- Drives a hollow shaft in a robot's forearm at half its motor's speed: up to 1,060 rpm, 50 N m at peak, reversing all day in grease.
- Pinion: 50 teeth, module 2, 20°, 150 mm away.
- Shaft: 35.02 across, with a key 6 wide that stands 2 proud. No play is allowed on it.
- Datum: the face of a circlip on the shaft. A roller bearing's inner ring, about 43.6 across, lies 29 behind it, and this part fills that length.
- The bearing's outer ring is held by a circlip 2 thick that leaves 50 free inside. The bore round it is 62, up to a flat lid face 22 behind the datum.
- The pinion's teeth reach from 1 ahead of the datum to 19 behind it.
- It must come off again in a repair shop.
- 1,000 a year.

Half speed gives 100 teeth: 2 × (100 + 50) / 2 = 150 mm. The face is 18 wide, inside the pinion's length and 4 clear of the lid. At 50 N m the teeth see only 500 N, but they reverse all day, so the wheel is hobbed from 16MnCr5, case hardened and ground. Each tooth is 0.12 thin for running play.

The bore is 34.96. On this shaft that is 0.06 tight, so the wheel is shrunk on and can't rock on its key.

Its hub reaches back to the bearing in two steps. The last 4 mm are 43 across, which meets only the inner ring and passes inside the circlip. The next 7 mm are 56 across, inside the 62 bore.

A shrunk wheel needs something to pull by. Three M10 threads on a 104 circle take a puller or jack screws.

The model, in build123d:

```python
"""J5 wheel. z runs forward along the shaft: the datum, the circlip's face, is at z = -69, and the bearing's inner ring at z = -98."""

import math
from functools import cache
from build123d import *

FORE = 1300
HAND = 240
LEAD = 0.8
EDGE = 0.5
TIGHT, SEAT_FIT, RING_FIT = 0.04, 0.02, 0.01  # fits of a pressed pin or bush, a bearing ring and a small one
EASY, EASY_LARGE, FREE_FIT = 0.04, 0.12, 0.3  # a spigot is so much under size
SHORT = 0.5  # a pin ends so far inside the stack that its end screw clamps
BIG_KEY, KEY, LOW_KEY = (10, 8, 40, 5), (6, 6, 18, 3.5), (6, 4, 18, 2)  # DIN 6885: width, height, length, depth in the shaft
ELBOW_BEARING = (60, 110, 23.75)
ROD_BEARING = (40, 68, 19)
TAPERS = {ELBOW_BEARING: ("30212", 22, 19), ROD_BEARING: ("32008", 19, 14.5)}  # ISO 355: number, width of the cone and of the cup
MIDDLE_BEARING = (35, 62, 14)
MITRE_BEARING = (35, 55, 10)
WRIST_BEARING, IDLER_BEARING, HEAD_BEARING = (20, 42, 12), (20, 42, 16), (120, 150, 16)
ELBOW_SEAL = (70, 90, 10)
ROD_BUSH = (25, 32, 25)
ELBOW_SHIM, ROD_SHIM, SHIELD_T = (90, 110, 0.5), (40, 50, 1), 0.3  # DIN 988; the elbow's are picked to preload its rollers, the rod's back the shields
MITRE_SHIM = (35, 45, 1.5)  # DIN 988; it and the front thrust washer are picked to set the two mitre pairs' mesh
CUP_D, CUP_L, CUP_WALL, CUP_FLOOR = 46, 90, 2.6, 6
SHEET = 2
J1_SEAT = 295
J1_MODULE = 3
J1_WHEEL = 72
J1_PINION = 24
J1_GEAR_W = 22
J1_GEAR_BORE = 102
CABLE_TUBE = (90, 82, 277, 520)
TUBE_FLANGE = (122, 5)
TUBE_RELIEF = 0.5  # the tube seats on its flange alone, and its spigot ends so far above the floor of the base's bore
MAIN_MOTOR = dict(flange=176, thick=20, pilot=114.3, circle=200, screw=12, body=176, long=265, cap=50, shaft=35, shoulder=6, tip=10, key=BIG_KEY,
                  plugs=("Motor plug", "Main plug"))
WRIST_MOTOR = dict(flange=130, thick=12, pilot=110, circle=145, screw=8, body=126, long=215, cap=40, shaft=22, shoulder=17, tip=6, key=KEY,
                   plugs=("Motor plug", "Motor plug"))
SHAFT_L = 60
FORK_OUT = 206
ELBOW_SEAT = 166
ELBOW_CAP = 180
ELBOW_CAP_T = 14
ROD_JOURNAL, ROD_SHOULDER, CRANK_COLLAR, CRANK_STEP, CRANK_FILLET = 48, 48, (64, 9), 14, 3
PIN_D, PIN_SHANK, PIN_COLLAR, PIN_STEP, PIN_JOURNAL, PIN_SHOULDER = 30, 30, 60, 16, 44, 38
CRANK_SHANK = (50, 52)
ROD_SEAT = ROD_JOURNAL / 2 - ROD_SHIM[2] - SHIELD_T - ROD_BEARING[2]
CONE_SPACER = (ROD_BEARING[0] + FREE_FIT, 46, 0.3)  # bore, outside, broken edge
CAN_D, CAN_WALL, CAN_TOP, CAN_END, CAN_LID = 180, 6, -58, -508, 25
CAN_THREAD = 170
EYE_FOOT = 52
EYE_THREAD = 30
INNER_SPRING = dict(wire=11, outer=132, active_coils=10, free_length=510)
SPRING_SPIGOT = INNER_SPRING["outer"] - 2 * INNER_SPRING["wire"] - 2
BALANCER_ROD, ROD_TOP, PISTON_T = 388, 39, 14  # the rod between its shoulders, and above them
BUSH_SEAT = CAN_END + 10
CAN_ROUND = 4
HOUSE_HALF = 138
HOUSE_BACK = -91
HOUSE_INNER = -5
LID_SEAT = 7
RETAINERS = (52, 3)
WRIST_MODULE, WRIST_WHEEL, WRIST_PINION, WHEEL_W, PINION_L = 2, 100, 50, 18, 44
PULLER_D = 10
J4_CARRIER = (160, 832, 915)
OUTER_SHAFT = (50, 40, -65, 890)
MIDDLE_SHAFT = (35, 27.4, -112, 988)
MIDDLE_SEAT = J4_CARRIER[2] - LID_SEAT  # the front of the middle shaft's ball bearing; a shoulder and a circlip hold it in the carrier
SLEEVE_D = 65
SLEEVE_SPIGOT = 4
SLEEVE_FLANGE = (90, 6)
WRIST_OUT = 130
CROSS_X = -270
SIDE_MODULE, SIDE_TEETH, IDLER_TEETH, SIDE_GEAR = 3, 33, 57, (124, 136, 152)  # hub, teeth from, to
MITRE_BACK = 68
IDLER_SEAT, IDLER_HUB, IDLER_HUB_D, IDLER_SHOULDER = 20, 133, 56, 2
IDLER_CLIP = IDLER_HUB + IDLER_BEARING[2]
CLIP_LAND = 6
CARTRIDGE_D = 84
CARTRIDGE_SEAT = 84
CROSS_START = 24
HEAD_D = 140
HEAD_BORE = 78
HEAD_CAP_T = 14
J6_CARRIER = (112, 142, 208)
FLANGE_D = 160
FLANGE_PILOT = 80
FLANGE_BACK = 204
ADAPTER_D = 240
ADAPTER_T = 45
GUN_PILOT = 80
ON_PLANE = (Align.CENTER, Align.CENTER, Align.MIN)


def ring(radius, count, z=0, start=0):
    """Places round a circle: evenly spaced, or at the listed angles."""
    angles = count if isinstance(count, tuple) else [start + 360 * k / count for k in range(count)]
    return [Rot(0, 0, a) * Pos(radius, 0, z) for a in angles]


def outline(points, grow=0):
    """A face through anticlockwise corners (x, y, radius), larger all round by grow."""
    spots, arcs = [Vector(*p[:2]) for p in points], []
    for k, p in enumerate(points):
        u, v = (spots[k] - spots[k - 1]).normalized(), (spots[(k + 1) % len(spots)] - spots[k]).normalized()
        turn = math.atan2(u.cross(v).Z, u.dot(v))
        out = Vector((u + v).Y, -(u + v).X).normalized()
        at, hand = spots[k] + out * (grow / math.cos(turn / 2)), math.copysign(1, turn)
        r = max(p[2] + hand * grow, 2) if len(p) > 2 else 0
        back = r * math.tan(abs(turn) / 2)
        arcs.append((at - u * back, at - out * (hand * r * (1 / math.cos(turn / 2) - 1)), at + v * back))
    edges = []
    for before, arc in zip(arcs[-1:] + arcs, arcs):
        if (arc[0] - before[2]).length > 1e-5:
            edges.append(Edge.make_line(before[2], arc[0]))
        if (arc[2] - arc[0]).length > 1e-5:
            edges.append(Edge.make_three_point_arc(*arc))
    return Face(Wire(edges))


def stepped(start, outside, inside=(), edge=EDGE):
    """Half section of a turned piece from z = start. Each step is (diameter, up to z); edges are broken."""
    def run(steps):
        return [Vector(d / 2, z) for (d, to), since in zip(steps, [start] + [s[1] for s in steps]) for z in (since, to)]
    loop, points = run(outside) + run(inside or [(0, outside[-1][1])])[::-1], []
    for a, b, c in zip(loop[-1:] + loop, loop, loop[1:] + loop[:1]):
        size = min(edge, (b - a).length / 2.5, (c - b).length / 2.5)
        broken = edge and b.X > 0 and (b - a).cross(c - b).Z > 0
        points += [b + (a - b).normalized() * size, b + (c - b).normalized() * size] if broken else [b]
    return Plane.XZ * Face(Wire.make_polygon(points))


def disc(d, z0, z1, mode=Mode.ADD):
    with Locations((0, 0, z0)):
        Cylinder(d / 2, z1 - z0, align=ON_PLANE, mode=mode)


def bore(d, z0, z1):
    disc(d, z0, z1, Mode.SUBTRACT)


def housed(bearing):
    """The seat of an outer ring."""
    return bearing[1] - SEAT_FIT


def keyway_top(d, key):
    return d / 2 - key[3] + key[1] + 0.3


def keyway(d, z0, z1, key):
    with Locations((0, 0, z0)):
        Box(keyway_top(d, key), key[0], z1 - z0, align=(Align.MIN, Align.CENTER, Align.MIN), mode=Mode.SUBTRACT)


BACKLASH = 0.12


def flank(module, teeth, count, backlash=BACKLASH):
    """Radius and half angle of a 20 degree involute tooth, from root to tip."""
    pitch = module * teeth / 2
    base, root, tip = pitch * math.cos(math.radians(20)), pitch - 1.25 * module, pitch + module
    roll = lambda r: math.tan(a := math.acos(min(base / r, 1))) - a
    low = max(base, root)
    radii = [root] * (root < low) + [low + (tip - low) * k / (count - 1) for k in range(count)]
    return [(r, (math.pi * module / 2 - backlash) / (2 * pitch) + roll(pitch) - roll(r)) for r in radii]


def gear_face(module, teeth, z):
    """A spur gear's outline with a tooth on +x."""
    side, edges = flank(module, teeth, 3), []
    spot = lambda r, a: Vector(r * math.cos(a), r * math.sin(a), z)
    for k in range(teeth):
        at, step = 2 * math.pi * k / teeth, 2 * math.pi / teeth
        up, down = [spot(r, at - a) for r, a in side], [spot(r, at + a) for r, a in side[::-1]]
        edges += [Edge.make_line(*up[:2])] * (len(side) > 3) + [Edge.make_three_point_arc(*up[-3:]), Edge.make_line(up[-1], down[0]), Edge.make_three_point_arc(*down[:3])]
        edges += [Edge.make_line(*down[-2:])] * (len(side) > 3) + [Edge.make_line(down[-1], spot(side[0][0], at + step - side[0][1]))]
    return Face(Wire(edges))


ELBOW_PIN_END, MITRE_SEAT = ELBOW_SEAT + TAPERS[ELBOW_BEARING][1] - SHORT, FORE + CROSS_X - MITRE_BACK - MITRE_SHIM[2]
SPACER_END = MITRE_SEAT - MITRE_BEARING[2]


@cache
def blank(piece):
    """Half sections of the turned pieces, as they leave the lathe."""
    tip = lambda module, teeth: module * (teeth + 2)
    hub, teeth_from, teeth_to = SIDE_GEAR
    shaft, outer, wide = WRIST_BEARING
    race, journal = housed(WRIST_BEARING), [(PIN_COLLAR, PIN_STEP - 4), (PIN_SHOULDER, PIN_STEP), (PIN_D - SEAT_FIT, PIN_STEP + PIN_JOURNAL)]
    tail, cone = HOUSE_HALF - SHEET, ELBOW_SEAT + ELBOW_BEARING[2]
    can_bore, relief, bush_end = CAN_D - 2 * CAN_WALL, 20 - 3.6, BUSH_SEAT + ROD_BUSH[2]
    rod, (collar, collar_t) = ROD_BEARING[0] - SEAT_FIT, CRANK_COLLAR
    section = stepped(*{
        "cable tube": (CABLE_TUBE[2] + TUBE_RELIEF, [(CABLE_TUBE[0] - EASY_LARGE, J1_SEAT), (TUBE_FLANGE[0], J1_SEAT + TUBE_FLANGE[1]), (CABLE_TUBE[0], CABLE_TUBE[3])], [(CABLE_TUBE[1], CABLE_TUBE[3])], LEAD),
        "crush cup": (0, [(CUP_D, CUP_L)], [(0, CUP_FLOOR), (CUP_D - 2 * CUP_WALL, CUP_L)]),
        "centre gear": (-4, [(J1_GEAR_BORE - EASY, 0), (tip(J1_MODULE, J1_WHEEL), J1_GEAR_W)], [(CABLE_TUBE[0] + 4, J1_GEAR_W)]),
        "j1 pinion": (-SHAFT_L - 0.5, [(tip(J1_MODULE, J1_PINION), -34), (56, -MAIN_MOTOR["shoulder"])], [(MAIN_MOTOR["shaft"], -MAIN_MOTOR["shoulder"])]),
        "wrist pinion": (0, [(tip(WRIST_MODULE, WRIST_PINION), WHEEL_W + 2), (40, PINION_L)], [(WRIST_MOTOR["shaft"], PINION_L)]),
        "j4 wheel": (OUTER_SHAFT[2] + 2, [(tip(WRIST_MODULE, WRIST_WHEEL), OUTER_SHAFT[2] + 2 + WHEEL_W), (70, HOUSE_INNER - 3), (59, HOUSE_INNER)], [(OUTER_SHAFT[0] - TIGHT, HOUSE_INNER)]),
        "j5 wheel": (HOUSE_BACK - LID_SEAT, [(43, HOUSE_BACK - 3), (56, HOUSE_BACK + 4), (tip(WRIST_MODULE, WRIST_WHEEL), HOUSE_BACK + 4 + WHEEL_W)], [(MIDDLE_SHAFT[0] - TIGHT, HOUSE_BACK + 4 + WHEEL_W)]),
        "side gear": (hub, [(32, teeth_from), (tip(SIDE_MODULE, SIDE_TEETH), teeth_to)], [(shaft, teeth_to)]),
        "idler": (IDLER_HUB - IDLER_SHOULDER, [(IDLER_HUB_D, teeth_from), (tip(SIDE_MODULE, IDLER_TEETH), teeth_to), (IDLER_HUB_D, IDLER_CLIP + CLIP_LAND)],
                  [(outer - 5, IDLER_HUB), (race, IDLER_CLIP + CLIP_LAND)]),
        "idler pin": (WRIST_OUT - IDLER_SEAT + 1, [(shaft + SEAT_FIT, WRIST_OUT), (26, IDLER_HUB), (shaft - RING_FIT, IDLER_HUB + IDLER_BEARING[2] - 0.5)]),
        "cross shaft": (CROSS_START, [(shaft + RING_FIT, MITRE_BACK + wide), (25, hub - wide), (shaft - RING_FIT, teeth_to - 0.5)]),
        "cartridge": (MITRE_BACK, [(CARTRIDGE_D - EASY, CARTRIDGE_SEAT), (HEAD_BEARING[0] + SEAT_FIT, hub)], [(race, MITRE_BACK + wide), (outer - 5, hub - wide), (race, hub)]),
        "mitre spacer": (MIDDLE_SEAT, [(42, SPACER_END)], [(MIDDLE_SHAFT[0] + EASY_LARGE, SPACER_END)]),
        "bearing sleeve": (J4_CARRIER[2] - SLEEVE_SPIGOT, [(housed(MIDDLE_BEARING) - SEAT_FIT, J4_CARRIER[2]), (SLEEVE_FLANGE[0], J4_CARRIER[2] + SLEEVE_FLANGE[1]), (SLEEVE_D, MITRE_SEAT)],
                           [(housed(MITRE_BEARING), MITRE_SEAT)]),
        "elbow pin": (-ELBOW_PIN_END, [(ELBOW_BEARING[0] - SEAT_FIT, ELBOW_PIN_END)], (), LEAD),
        "elbow spacer": (tail, [(ELBOW_SEAL[0], ELBOW_SEAT)], [(ELBOW_BEARING[0] + SEAT_FIT, ELBOW_SEAT)], LEAD),
        "elbow cap": (cone + ELBOW_SHIM[2], [(ELBOW_BEARING[1] - FREE_FIT, FORK_OUT), (ELBOW_CAP, FORK_OUT + ELBOW_CAP_T)], [(ELBOW_BEARING[1] - 14, FORK_OUT + 4), (0, FORK_OUT + ELBOW_CAP_T)], LEAD),
        "tail pin": (-tail, [(ROD_SHOULDER - EASY, -ROD_JOURNAL / 2), (rod, tail - SHORT)]),
        "tail sleeve": (ROD_JOURNAL / 2, [(ROD_SHOULDER - EASY, tail)], [(ROD_BEARING[0], tail)]),
        "cone spacer": (-ROD_SEAT, [(CONE_SPACER[1], ROD_SEAT)], [(CONE_SPACER[0], ROD_SEAT)], CONE_SPACER[2]),
        "pivot pin": (-PIN_SHANK, [(PIN_D - EASY, 0), *journal]),
        "crank pin": (-CRANK_SHANK[1], [(CRANK_SHANK[0] + TIGHT, 0), (collar, collar_t), (rod, CRANK_STEP + ROD_JOURNAL - SHORT)]),
        "fillet ring": (collar_t, [(ROD_SHIM[1] + 6, CRANK_STEP)], [(ROD_BEARING[0] + 2 * CRANK_FILLET, collar_t + CRANK_FILLET), (ROD_BEARING[0] + EASY_LARGE, CRANK_STEP)]),
        "can": (CAN_END + 8, [(CAN_D, CAN_TOP - 8)], [(can_bore, CAN_TOP - 8)]),
        "can bottom": (CAN_END, [(CAN_D, CAN_END + 8), (can_bore - 0.5, CAN_END + 18), (SPRING_SPIGOT, CAN_END + 24), (60, bush_end)], [(ROD_BUSH[0] + 2, BUSH_SEAT), (ROD_BUSH[1], bush_end)]),
        "can head": (CAN_TOP - CAN_LID, [(CAN_THREAD, CAN_TOP - 12), (CAN_THREAD - 3, CAN_TOP - 8), (CAN_D, CAN_TOP), (40, -EYE_FOOT)]),
        "piston": (0, [(SPRING_SPIGOT, 4), (can_bore - 0.8, PISTON_T)], [(20.5, PISTON_T)]),
        "balancer rod": (-EYE_THREAD, [(20, -5), (relief, 0), (ROD_BUSH[0], BALANCER_ROD), (relief, BALANCER_ROD + 5), (20, BALANCER_ROD + ROD_TOP)]),
        "head cap": (-5, [(HEAD_BORE + 8 - EASY, 0), (HEAD_D + 4, HEAD_CAP_T)], (), LEAD),
        "tool flange": (FLANGE_BACK, [(FLANGE_D, HAND)], [(J6_CARRIER[0], J6_CARRIER[2]), (40, HAND - 8), (FLANGE_PILOT, HAND)], LEAD),
        "gun adapter": (-6, [(FLANGE_PILOT - EASY, 0), (ADAPTER_D, ADAPTER_T)], [(40, ADAPTER_T - 6), (GUN_PILOT, ADAPTER_T)], LEAD),
    }[piece])
    if piece == "can bottom":
        return (section & Plane.XZ * outline([(0, CAN_END), (CAN_D / 2, CAN_END, CAN_ROUND), (CAN_D / 2, CAN_TOP), (0, CAN_TOP)])).face()
    return section.fillet_2d(CRANK_FILLET, section.vertices().sort_by_distance((rod / 2, 0, collar_t))[:1]) if piece == "crank pin" else section


def cut_teeth(module, teeth, z0, z1):
    extrude(gear_face(module, teeth, z0), amount=z1 - z0, dir=(0, 0, 1), mode=Mode.INTERSECT)


KEYED_GEARS = {  # module, teeth, bore, key
    "j1 pinion": (J1_MODULE, J1_PINION, MAIN_MOTOR["shaft"], BIG_KEY),
    "wrist pinion": (WRIST_MODULE, WRIST_PINION, WRIST_MOTOR["shaft"], KEY),
    "j4 wheel": (WRIST_MODULE, WRIST_WHEEL, OUTER_SHAFT[0] - TIGHT, LOW_KEY),
    "j5 wheel": (WRIST_MODULE, WRIST_WHEEL, MIDDLE_SHAFT[0] - TIGHT, LOW_KEY),
    "side gear": (SIDE_MODULE, SIDE_TEETH, WRIST_BEARING[0], KEY),
}


def keyed_gear(piece):
    module, teeth, d, key = KEYED_GEARS[piece]
    box = blank(piece).bounding_box()
    with BuildPart() as gear:
        revolve(blank(piece))
        keyway(d, box.min.Z, box.max.Z, key)
        cut_teeth(module, teeth, box.min.Z - 1, box.max.Z + 1)
    return gear.part


def puller_threads(z=0):
    return ring(*RETAINERS, z, 180 / RETAINERS[1])


with BuildPart() as wheel:
    add(keyed_gear("j5 wheel"))
    with Locations(puller_threads()):
        bore(PULLER_D, HOUSE_BACK, HOUSE_INNER)

result = wheel.part
```
